Design the piston of a small double-acting gripper cylinder with a 25 mm bore, run at up to 6 bar and 120 cycles a minute. From its lower face, which lands on a 12 mm boss with a 7 mm recess 1.2 mm deep, the ceiling is 11 mm up and the stroke must be 4 mm; a 2 mm air hole opens in that ceiling 10.5 mm from the axis. A 7.97 mm steel rod ends 5.5 mm up and is held by an M3 x 8 socket screw from below, head 5.5 x 3 mm, which must enter the rod by 4.7 mm and not leak past its 3.5 x 1.2 O-ring. It also carries a 20 x 25 x 2.2 lip seal and a brittle 24 x 18 x 2 ring magnet that outside switches read. We build 3,000 a year.

With 11 mm of room and 4 mm of stroke, the piston is 7 mm high. I turn it from 6061-T6 bar and anodise it: it is light, and it doesn't shield the magnet from the switches.

The magnet slips over a hub of 17.84 mm at the top and is glued down to the disc under it; loose, it would rise 0.3 mm and strike the ceiling. The hub stands 2.3 mm high against the magnet's 2 mm, so the hub meets the ceiling and the magnet doesn't. It also ends short of the air hole, which stays open at the top of the stroke.

Below it, a disc of 24.84 mm has the seal's groove at mid-height, 2.4 mm wide, with a land of 1.15 mm on each side.

The rod sits in a socket 1.5 mm deep. Under its end, a recess 0.95 mm deep squeezes the O-ring by 21%. The screw's head sinks 2.2 mm and stands 0.8 mm out, within the boss's recess. That leaves a 2.35 mm web under the screw.

The part in CadQuery (millimetres):

```python
"""Piston. A sealed disc with a hub for the magnet"""

import cadquery as cq

LEAD_IN = 0.3
ROD_PLAY = 0.03
PLAY = 0.08  # of pieces that are slipped together
BORE, ROD_BORE = 25, 8
PISTON_H = 7
PISTON_SEAL = (20, BORE, 2.2)
SEAL_FLOAT = 0.2
PISTON_GROOVE_W = PISTON_SEAL[2] + SEAL_FLOAT
SCREW_SEAL_D, SCREW_SEAL_DEPTH = 6, 0.95
CLEAR = 0.3  # between faces that must not touch
ROD_D, ROD_SOCKET = ROD_BORE - ROD_PLAY, 1.5
PISTON_D = BORE - 2 * PLAY
MAGNET_BORE = 18
MAGNET_T = 2
HUB_D, HUB_H = MAGNET_BORE - 2 * PLAY, MAGNET_T + CLEAR
PISTON_SEAL_Z = (PISTON_H - HUB_H) / 2
SOCKET_D = ROD_D + PLAY
HEAD_BORE_D, HEAD_BORE_DEPTH, PISTON_HOLE = 6, 2.2, 3.4

piston = (
    cq.Workplane("XY")
    .circle(PISTON_D / 2)
    .extrude(PISTON_H - HUB_H)
    .edges("%CIRCLE")
    .chamfer(LEAD_IN)
    .faces(">Z")
    .workplane()
    .circle(HUB_D / 2)
    .extrude(HUB_H)
    .faces(">Z")
    .edges()
    .chamfer(LEAD_IN)
)

groove = (
    cq.Workplane("XY", origin=(0, 0, PISTON_SEAL_Z))
    .circle(BORE / 2)
    .circle(PISTON_SEAL[0] / 2)
    .extrude(PISTON_GROOVE_W / 2, both=True)
)
piston = piston.cut(groove)

# Socket for the rod, with the screw's seal under it
piston = (
    piston.faces(">Z")
    .workplane()
    .hole(SOCKET_D, ROD_SOCKET)
    .faces(">Z")
    .workplane()
    .cboreHole(PISTON_HOLE, SCREW_SEAL_D, ROD_SOCKET + SCREW_SEAL_DEPTH)
    .faces(">Z")
    .edges(cq.selectors.RadiusNthSelector(0))
    .chamfer(LEAD_IN)
    .faces("<Z")
    .workplane()
    .hole(HEAD_BORE_D, HEAD_BORE_DEPTH)
)

result = piston
```
